We need the front half of a toy robot's left arm, with forearm, cuff and closed claw in one rigid pose. Datum: the shoulder axis at the arm's inner end; x outward, z up. The joint with the rear half is the vertical plane through the axis.

The arm turns on an 11 mm shaft that ends at x 13.2, bevelled over its last 0.5 mm. Two 14 mm collars on it leave a gap from x -0.1 to 2.2, which must locate the arm sideways. An O-ring of 1.5 mm cord sits in an 8.7 mm groove at x 8.3; squeeze it by a sixth, so that the arm holds its pose but slips.

The rear half brings 2.3 × 8 tapping screws at (12.6, -10), (22.6, -39) and (37.1, -68), heads 2.6 behind the joint, in sockets 4.7 wide and 1 deep.

Stay within x 50, 90 below the axis and 22 ahead of the joint. Expect a 90 N pull along the arm at the claw, 26.5 out, and falls of 850 mm. 200,000 a year.

ABS, injection moulded and parted on the joint, suits a thin, tough shell at this volume. Walls are 1.5 mm, with draft all round.

Three half-round seats meet the shaft. The end wall, about 2 mm thick, fits the gap between the collars and takes the side play. A second bearing rib stands 11 mm further out. With 90 N acting 25.5 mm outside the end wall, that rib carries 90 × 25.5 / 11 = 209 N, shared with the rear half. The shaft's bevel leaves 1.7 mm of the rib's 2 mm to bear, and the lead-in along the joint leaves 9 mm of the 11 mm across, so the pressure is 209 / (9 × 1.7) = 13.7 MPa; ABS yields at about 40 MPa. The rib between them closes on the O-ring: an 11.2 mm bore over the 8.7 mm groove leaves 1.25 mm for a 1.5 mm cord.

Another rib runs across the elbow, where the arm bends. Three posts of 4.6 mm with 1.95 mm pilots take the screws, and their tips pass the joint by 1 mm to locate the halves. Rib and post roots are rounded 0.4 mm, and the cuff and hand 0.6 mm inside, since a knock would start a crack there.

The model, in CadQuery:

```python
"""Left arm front, in the frame of the whole robot: the brief's datum lies at x 42.4, y 0, z 152, and the front faces -y."""

import math
import cadquery as cq

FRONT = cq.Vector(0, -1, 0)
ARC = "arc"  # marks the middle point of an arc in an outline
WALL = 1.5
DRAFT = 1.5
LEAD_IN = 0.4  # chamfer where one piece enters another
INNER_R, ROOT_R = 0.6, 0.4  # inside corners between walls, and the roots of ribs and bosses
SHOULDER_Z = 152
SCREW_D = 2.3
PILOT_D = 1.95
POST_D = 4.6
SPIGOT = 1
ARM_SCREWS = [(55, 142), (65, 113), (79.5, 84)]


def oblong(u0, v0, u1, v1):
    return [(u0, v0), (u1, v0), (u1, v1), (u0, v1)]


UPPER_ARM = [(42.4, 142.7, 42.4, 161.3, 9.3, 0.55, 0.55), (44.2, 141.8, 50, 162, 9.6, 0.55, 0.55), (46, 140, 58, 158.5, 10, 0.55, 0.55), (47.5, 137, 61.8, 150, 9.6, 0.55, 0.55), (48.6, 133.5, 62.2, 141, 8.4, 0.55, 0.55), (49.6, 128, 63.2, 132, 7.8, 0.55, 0.55), (51.5, 120, 65.5, 124, 7.8, 0.55, 0.55)]
FOREARM = [(50, 140, 64.9, 144.8, 7, 0.58, 0.58), (47.7, 129, 70.8, 134.3, 11, 0.58, 0.58), (46.7, 119, 77.6, 123.8, 14.2, 0.58, 0.58), (47.3, 109, 83, 115, 15.8, 0.58, 0.58), (50.6, 96.5, 84.6, 104.5, 15.4, 0.58, 0.58)]
ELBOW = [(44, 131.2), (55, 129.9, ARC), (64, 135.4), (62.9, 149), (44, 149)]
CUFF = [(48, 99.8, 87.5, 109, 18, 0.58, 0.58), (49.3, 96, 86.8, 103.8, 17.6, 0.58, 0.58), (51.8, 92, 85.2, 99.1, 16, 0.58, 0.58)]
HAND = [(65.6, 74.3, 62.4, 73.9, 2.4, 0.55, 0.55), (66.3, 77, 58.8, 76.6, 5.2, 0.58, 0.58), (65.6, 81.4, 56.2, 81.6, 7.2, 0.6, 0.6), (65.8, 84.6, 55.3, 88, 9, 0.6, 0.6), (66.9, 86, 58, 97, 11, 0.62, 0.62), (68.5, 86.5, 68, 102, 12, 0.65, 0.65), (70.3, 85.8, 81.5, 100.5, 12.5, 0.65, 0.65), (71.7, 83.5, 87.6, 89.5, 12.5, 0.65, 0.65), (72, 80.5, 87.8, 79.5, 12, 0.65, 0.65), (70.8, 77.3, 84, 72.6, 10.5, 0.62, 0.62), (69.3, 73.5, 77, 68.3, 8, 0.6, 0.6), (68.9, 70.3, 71.3, 67.7, 3.5, 0.58, 0.58)]
WRIST = [(56.2, 99.4, 82.2, 105, 11.3, 0.68, 0.68), (56.6, 94.5, 83.2, 100.2, 11.3, 0.68, 0.68), (57.4, 89.6, 84.2, 95.4, 11.3, 0.68, 0.68)]  # the way from the cuff's room into the hand's
FOREARM_PANELS = [
    [(71.2, 133.3), (70.6, 128.4), (72.7, 122.1), (70.8, 114.9), (67.1, 113.5), (66.2, 106.9), (68.7, 103), (77.2, 105), (77.6, 116, ARC), (80.4, 123.4), (73, 135)],
    [(48.6, 132), (49, 128.4), (57, 123.2, ARC), (64.6, 131.4), (64.4, 136.4), (55, 133)],
]
FOREARM_LINES = [[(48.4, 125.4), (57, 120.2, ARC), (66.3, 129.6), (65.6, 129.9), (57, 121.1, ARC), (48.9, 126.1)], [(60.6, 120.1), (66.4, 113.2), (66.9, 113.8), (61.4, 120.5)]]
HAND_PLATES = [[(69, 95), (74, 90), (76.9, 86.2), (80.5, 83.5), (91, 84.6), (91, 101), (70, 99)], [(71, 80.9), (91, 79.1), (91, 80), (71, 81.8)], [(54, 80.8), (67, 81.8), (67, 82.7), (54, 81.7)], [(53, 87.8), (62.3, 90.3), (66.5, 95), (53, 94)]]
HAND_PAD = [(91, 94.9), (82.5, 91.6), (81.7, 88.3), (83.1, 86), (91, 87.8)]
ARM_END, RING_RIB, ARM_RIB = 2, (49.6, 51.8), (53.4, 55.4)  # the end wall and the last rib bear on the shaft, 11 apart
ELBOW_RIB = [(59.6, 141), (61.5, 141), (62.6, 132), (65.6, 114.6), (64.4, 114.6), (60.3, 132)]
JOURNAL_D = 11


def tan(degrees):
    return math.tan(math.radians(degrees))


def spot(u, v, w=0):
    """The point w in front of (u, v) on the seam."""
    return cq.Vector(u, -w, v)


def eased(rows, trim, count):
    """Rows at even steps, on curves that pass through the given ones and never overshoot them."""
    steps = [max(math.dist(a[:2], b[:2]), math.dist(a[2:4], b[2:4]), abs(a[4] - b[4])) for a, b in zip(rows, rows[1:])]
    rates = [[(v - u) / h for u, v in zip(a, b)] for a, b, h in zip(rows, rows[1:], steps)]
    slopes = [rates[0], *([2 * p * q / (p + q) if p * q > 0 else 0 for p, q in zip(a, b)] for a, b in zip(rates, rates[1:])), rates[-1]]
    run, out = [0], []
    for step in steps:
        run.append(run[-1] + step)
    for i in range(count):
        s = trim[0] + i * (run[-1] - sum(trim)) / (count - 1)
        k = min(max(sum(r <= s for r in run) - 1, 0), len(steps) - 1)
        t, h = (s - run[k]) / steps[k], steps[k]
        out.append([(1 + 2 * t) * (1 - t) ** 2 * a + t * (1 - t) ** 2 * h * p + t * t * (3 - 2 * t) * b + t * t * (t - 1) * h * q for a, b, p, q in zip(rows[k], rows[k + 1], slopes[k], slopes[k + 1])])
    return out


def arch(a, b, top, side, crown, lean):
    """One section of a hull: from a over top to b, and straight back along the seam."""
    mid, half = (a + b) * 0.5, (b - a) * 0.5
    rise = top - mid
    draft = min(lean * side * rise.Length / half.Length, 0.5 * (1 - crown))
    flanks = [[mid + half * (s * u) + rise * w for u, w in ((1, 0), (1 - draft, side), (crown, 1), (0, 1))] for s in (-1, 1)]

    def at(f, t):
        return f[0] * (1 - t) ** 3 + f[1] * (3 * t * (1 - t) ** 2) + f[2] * (3 * t * t * (1 - t)) + f[3] * t**3

    points = [at(flanks[0], k / 3) for k in range(4)] + [at(flanks[1], k / 3) for k in (2, 1, 0)]
    over = cq.Edge.makeSpline(points, tangents=[flanks[0][1] - a, b - flanks[1][1]], parameters=[float(k) for k in range(7)], scale=False)
    return cq.Wire.assembleEdges([over, cq.Edge.makeLine(b, a)])


def is_flat(face):
    normal, origin = face.normalAt(), face.Vertices()[0].Center()
    return all(abs((edge.positionAt(t) - origin).dot(normal)) < 1e-5 for edge in face.Edges() for t in (0, 0.3, 0.5, 0.8, 1))


def lofted(sections, ruled=False):
    """A loft whose flat faces are true planes."""
    faces = cq.Solid.makeLoft(sections, ruled).Faces()
    return cq.Solid.makeSolid(cq.Shell.makeShell([cq.Face.makeFromWires(face.outerWire()) if is_flat(face) else face for face in faces]))


def hull(rows, inset=0.0, past=0.0):
    """A smooth half body that stands on the seam, drafted all round. inset shrinks it (a room) or grows it (a raised panel); past carries it through the seam."""
    count = 2 * len(rows)
    square = [(spot(*p[2:4]) - spot(*p[:2])).normalized().cross((spot(*q[:2]) - spot(*p[:2])).normalized()).Length for p, q in (rows[:2], rows[:-3:-1])]
    rows = eased(rows, [max(inset, 0) * e * e for e in square], count)
    rails = [[spot(*r[:2]), spot(*r[2:4]), spot((r[0] + r[2]) / 2, (r[1] + r[3]) / 2, r[4])] for r in rows]
    sections = []
    for k, (row, (a, b, top)) in enumerate(zip(rows, rails)):
        ways = [(q - p).normalized() for p, q in zip(rails[max(k - 1, 0)], rails[min(k + 1, count - 1)])]
        across = (b - a).normalized()
        along = FRONT.cross(across)
        along = along * math.copysign(1, along.dot(ways[0] + ways[1]))
        ways[2] = (ways[2] - across * ways[2].dot(across)).normalized()
        top = top + along * (row[4] * tan(DRAFT) * (1 - 2 * k / (count - 1)))
        a, b, top = (p + (toward - way * toward.dot(way)).normalized() * inset for p, toward, way in zip((a, b, top), (across, across * -1, FRONT * -1), ways))
        rise = top - (a + b) * 0.5
        sink = rise * (past / rise.dot(FRONT))
        steep = 1 / max(min(abs(way.dot(along)) for way in ways[:2]), 0.3)
        sections.append(arch(a - sink, b - sink, top, *row[5:], tan(DRAFT) * steep))
    return lofted(sections)


def closed_wire(outline, points):
    """Lines through the points, and arcs where their outline marks them."""
    edges = []
    for k, p in enumerate(outline):
        after = (k + 1) % len(outline)
        if ARC in p:
            edges.append(cq.Edge.makeThreePointArc(points[k - 1], points[k], points[after]))
        elif ARC not in outline[after]:
            edges.append(cq.Edge.makeLine(points[k], points[after]))
    return cq.Wire.assembleEdges(edges)


def ring(outline, w, grow=0.0):
    """An outline of lines and arcs at the depth w, grown all round."""
    flat = [complex(*p[:2]) for p in outline]
    sense = math.copysign(1, sum((p.conjugate() * q).imag for p, q in zip(flat, flat[1:] + flat[:1])))
    points = []
    for p, q, r in zip(flat[-1:] + flat, flat, flat[1:] + flat[:1]):
        m, n = (e / abs(e) * -1j * sense for e in (q - p, r - q))
        q += (m + n) * grow / max(1 + (m.conjugate() * n).real, 0.3)
        points.append(spot(q.real, q.imag, w))
    return closed_wire(outline, points)


def prism(outline, start=-2, end=38, grow=0.0, draft=0.7, true_at=18):
    """An outline drawn to the front. It narrows by draft, and has its true size at the depth true_at."""
    return lofted([ring(outline, w, grow + (true_at - w) * tan(draft)) for w in (start, end)], ruled=True)


def rib(outline, start=-2, end=38):
    """A rib or pad inside a shell: true at its free end, thicker toward the wall."""
    return prism(outline, start, end, draft=-0.6, true_at=start)


def rod(u, v, d, start, end, draft=0.0):
    """A pin, boss or hole toward the front, d across at its start, widening by draft."""
    length = end - start
    if draft:
        return cq.Solid.makeCone(d / 2, d / 2 + length * tan(draft), length, spot(u, v, start), FRONT)
    return cq.Solid.makeCylinder(d / 2, length, spot(u, v, start), FRONT)


def pilot(u, v, start, end):
    """The cored hole that a tapping screw cuts its thread in."""
    return rod(u, v, PILOT_D, start, end, -0.55)


def post(u, v, start):
    return rod(u, v, POST_D, start, 36, 0.6).cut(pilot(u, v, start - 0.5, start + 17))


def corners(body, least=40):
    """The edges in front of the seam at which the faces of a body turn outward by more than least degrees."""
    found = []
    for solid in body.Solids():
        for edge in solid.Edges():
            faces = edge.ancestors(solid, "Face").Faces()
            if len(faces) != 2 or edge.Length() <= 0.01:
                continue
            middle = edge.positionAt(0.5)
            if middle.y >= 0:
                continue
            first, second = (face.normalAt(middle) for face in faces)
            # a step out of one face and under the other leaves the body only at an outward corner
            if math.degrees(first.getAngle(second)) > least and not solid.isInside(middle + (first - second) * 0.01):
                found.append(edge)
    return found


def rounded(body, radius=INNER_R):
    """Rounds the corners of a room, which are the inside corners of the piece round it."""
    return body.fillet(radius, corners(body))


def relief(rows, rise, outlines):
    """Panels that stand proud of a hull."""
    return hull(rows, -rise).intersect(*(prism(o, draft=0.6) for o in outlines)).clean()


def spigot(u, v):
    """The tip of a post, which enters the well of the other half and locates it."""
    return rod(u, v, POST_D - 0.1, -SPIGOT, 0.5, 0.6).cut(rod(u, v, SCREW_D, -2, 1))


def half_bore(z, d, x0, x1):
    """A bore along x on the seam, which runs out in a point at each end."""
    return (
        cq.Workplane("XY", origin=(0, 0, z))
        .polyline([(x0 - 1, 0), (x0 - 1, 0.5), (x0 - 0.3, d / 2), (x1 + 0.2, d / 2), (x1 + 0.9, 0.5), (x1 + 0.9, 0)])
        .close()
        .revolve(360, (0, 0, 0), (1, 0, 0))
    )


def bore_flare(z, d, x0, x1):
    """The lead-in of a half bore, along its two edges on the seam."""
    r = d / 2
    outline = [(0, r + LEAD_IN), (1.6, r - 0.4), (1.6, 0.4 - r), (0, -r - LEAD_IN), (-1.6, 0.4 - r), (-1.6, r - 0.4)]
    places = ((x0 - 0.9, 0.5), (x0 - 0.25, 1), (x1 + 0.15, 1), (x1 + 0.8, 0.5))
    return lofted([cq.Wire.makePolygon([cq.Vector(x, u * k, z + v * k) for u, v in outline], close=True) for x, k in places], ruled=True)


def arm_skin():
    """The front of the left arm."""
    return (
        cq.Workplane(obj=hull(FOREARM))
        .union(relief(FOREARM, 0.8, FOREARM_PANELS))
        .union(relief(FOREARM, 0.3, FOREARM_LINES))
        .cut(prism(ELBOW, draft=-1, true_at=8))
        .union(hull(UPPER_ARM))
        .union(hull(CUFF))
        .union(hull(HAND))
        .union(relief(HAND, 0.4, HAND_PLATES))
        .union(relief(HAND, 1, [HAND_PAD]))
    )


def arm_room(inset=WALL):
    return (
        cq.Workplane(obj=hull(FOREARM, inset, past=1))
        .cut(prism(ELBOW, grow=inset, draft=-1, true_at=8))
        .union(hull(UPPER_ARM, inset, past=1))
        .union(rounded(hull(CUFF, inset, past=1)))
        .union(hull(WRIST, inset, past=1))
        .union(rounded(hull(HAND[1:-1], inset, past=1)))
    )


def arm_ribs():
    """The end wall and a rib that bear on the shaft, the rib that squeezes the friction ring, and a rib across the elbow."""
    end, ring_foot = UPPER_ARM[0][0], 7.1  # the ring's rib keeps clear of the screw's post
    return [*(rib(oblong(x0, SHOULDER_Z - below, x1, SHOULDER_Z + 12)) for x0, x1, below in ((end, end + ARM_END - 0.05, 12), (*RING_RIB, ring_foot), (*ARM_RIB, 8.5))), rib(ELBOW_RIB)]


def make_left_arm_front():
    posts = [post(u, v, -2) for u, v in ARM_SCREWS]
    room = arm_room().val().cut(*posts, *arm_ribs()).clean()
    bore = (SHOULDER_Z, JOURNAL_D + 0.2, UPPER_ARM[0][0], ARM_RIB[1])
    arm = arm_skin().cut(rounded(room, ROOT_R)).cut(half_bore(*bore)).cut(bore_flare(*bore))
    for u, v in ARM_SCREWS:
        arm = arm.union(spigot(u, v))
    return arm


result = make_left_arm_front()
```
